Each end of a drone's lithium battery finishes in a live metal plate, 30 mm square and centred in a tube of 53.6 mm bore. An aluminium fitting closes the tube a few millimetres further on. This part keeps the two apart.

- It is glued to the face of a plastic cell holder, which is level with the plate. The holder has four cable ways in its rim, a quarter turn apart, 11 mm wide and centred 23.5 mm from the axis.
- Supply cables run through one of those ways and must pass.
- A foam pad is glued to its other face and presses on it all the time.
- It must not feed a fire if a cell fails.
- 200 a year.

A flat disc is enough, and at 200 a year a CNC router cuts it from sheet without tooling. I take 1.5 mm ABS of V0 grade: it insulates, it puts itself out, and it bonds to the printed holder. It must not be cut by laser, which melts and chars the edge and drives poisonous fumes, hydrogen cyanide among them, out of this plastic.

The disc is 53.2 mm across, so it slides down the bore with 0.2 mm to spare all round. Its centre is closed, since it has to cover the live plate. Four 11 mm notches repeat the holder's cable ways. Because all four are alike, the disc can go on in any quarter turn and on either face.

The notches reach in to 18 mm from the axis and the plate's edge lies at 15, so 3 mm of sheet still overlaps the plate at the narrowest place. The notches' outer corners are rounded by 1 mm to spare the cables.

CAD program (build123d, mm):

```python
"""Pack insulator."""

import math
from build123d import *

TUBE_BORE = 53.6
BUS_W = 30
HOLDER_D = TUBE_BORE - 0.4
NOTCH_AT = 23.5
NOTCH_D = 11
INSULATOR_T = 1.5
CUT = Mode.SUBTRACT


def holder_outline(plane=Plane.XY, opening=BUS_W + 0.8):
    """Fits the tube, with four cable ways."""
    with BuildSketch(plane) as sketch:
        Circle(HOLDER_D / 2)
        with PolarLocations(NOTCH_AT, 4):
            Circle(NOTCH_D / 2, mode=CUT)
        fillet([v for v in sketch.vertices() if math.hypot(v.X, v.Y) > HOLDER_D / 2 - 0.01 and abs(v.X * v.Y) > 1], 1)
        if opening:
            RectangleRounded(opening, opening, 5, mode=CUT)
    return sketch.sketch


with BuildPart() as part:
    extrude(holder_outline(opening=0), INSULATOR_T)

result = part.part
```
